A robot's electronics box needs a lid, which also carries the sensor head. Positions are from the lid's centre, x forward.

- Box: 244 × 200 mm outside, 3 mm walls, corners rounded to 8 mm.
- Four 12 mm posts inside its corners, level with the rim, hold M4 threads on 228 × 184 mm. That pattern's diagonal may be out by 0.4 mm.
- The lid must find its place by itself and stay put while it is screwed down.
- Button-head screws, 7.6 mm across, must not stand proud.
- Sensor head: 0.3 kg, held by four 2.9 mm tapping screws at x −100 and −52, y ±32. They reach 6.5 mm into the lid. Jolts of 10 g load it with 30 N.
- Indoors, dusty; one a year.

One lid, with a lip, sunk screws and bosses, would need a mould or long milling. Printed in nylon powder, all of that comes in one piece.

The roof is 5 mm thick inside a 10 mm high rim. A lip 3 mm deep drops into the box with 0.5 mm of room on each side, and is cut away round the four posts.

Prints this large shrink unevenly. If the lid's diagonal is as far out the other way, the two differ by 0.8 mm. Holes of 5 mm give the M4 screws 1 mm of room, and 9 mm counterbores give their heads 1.4 mm. The heads sink into 5 mm deep counterbores.

The lip needs room for such a difference too. 0.8 mm on the 293 mm diagonal is 0.65 mm along the box's 238 mm inside length. With 0.3 mm on each side the lip would have 0.6 mm in all, and might jam; with 0.5 mm it has 1 mm, and 0.35 mm is left. Pushed into a corner, the lid can then lie 0.7 mm off, 0.2 mm more than the screws' holes allow, and the first screw's chamfered end draws it over.

The head's screws need more depth than the roof can safely give, so 8 mm bosses carry their 10 mm pilot holes downward. The top edge is rounded to 6 mm. The roof has no slot for cables, as none pass through it. One of 50 × 20 mm would be open to dust, and a dropped screw could fall in on the electronics.

The part in FreeCAD (millimetres):

```python
"""Box lid."""

import FreeCAD as App
import Part
from FreeCAD import Vector

PILOT_D, PILOT_DEPTH, BOSS_D = 2.3, 10, 8  # for 2.9 mm tapping screws
BOX_L = 244
BOX_W = 200
BOX_WALL = 3
BOX_CORNER = 8
BOX_X = -133
LID_H, LID_T, LID_EDGE, LID_LIP = 10, 5, 6, 3
LID_PLAY = 0.5  # on each side of the lip, so that it can't jam if lid and box shrink unequally
LID_POST_D, LID_SCREWS = 12, (BOX_L - 16, BOX_W - 16)
LID_SCREW_HOLE, LID_COUNTERBORE = 5, 9  # M4 button heads, with room for lid and box to shrink unequally
HEAD_X = -211
HEAD_SCREWS, HEAD_SCREWS_X = (48, 64), 2


def grid(dx, dy, z=0):
    return [Vector(x * dx / 2, y * dy / 2, z) for x in (-1, 1) for y in (-1, 1)]


def within(offset, places):
    return [offset + place for place in places]


HEAD_FEET = within(Vector(HEAD_SCREWS_X, 0, 0), grid(*HEAD_SCREWS))


def block(length, width, z0, z1, center=Vector(0, 0, 0)):
    corner = center + Vector(-length / 2, -width / 2, z0)
    return Part.makeBox(length, width, z1 - z0, corner)


def block_between_posts(length, width, z0, z1):
    side = LID_POST_D + 2
    posts = [block(side, side, z0, z1, place) for place in grid(*LID_SCREWS)]
    return block(length, width, z0, z1).cut(posts)


def barrels(d, depth, places):
    return [Part.makeCylinder(d / 2, depth, place - Vector(0, 0, depth)) for place in places]


inside = (BOX_L - 2 * (BOX_WALL + LID_PLAY), BOX_W - 2 * (BOX_WALL + LID_PLAY))

lid = block(BOX_L, BOX_W, 0, LID_H)
lid = lid.makeFillet(BOX_CORNER, [e for e in lid.Edges if e.BoundBox.ZLength > LID_H / 2])
lid = lid.makeFillet(LID_EDGE, [e for e in lid.Edges if e.CenterOfMass.z > LID_H - 0.01])

lid = lid.fuse(block_between_posts(*inside, -LID_LIP, 0)).removeSplitter()
lid = lid.cut(block_between_posts(inside[0] - 4, inside[1] - 4, -LID_T, LID_H - LID_T))

screws = grid(*LID_SCREWS, LID_H)
lid = lid.cut(barrels(LID_COUNTERBORE, LID_H / 2, screws))
lid = lid.cut(barrels(LID_SCREW_HOLE, LID_H + LID_LIP, screws))

feet = within(Vector(HEAD_X - BOX_X, 0, LID_H), HEAD_FEET)
lid = lid.fuse(barrels(BOSS_D, PILOT_DEPTH + 1, feet)).removeSplitter()
lid = lid.cut(barrels(PILOT_D, PILOT_DEPTH, feet))

result = lid.removeSplitter()
Part.show(result)
```
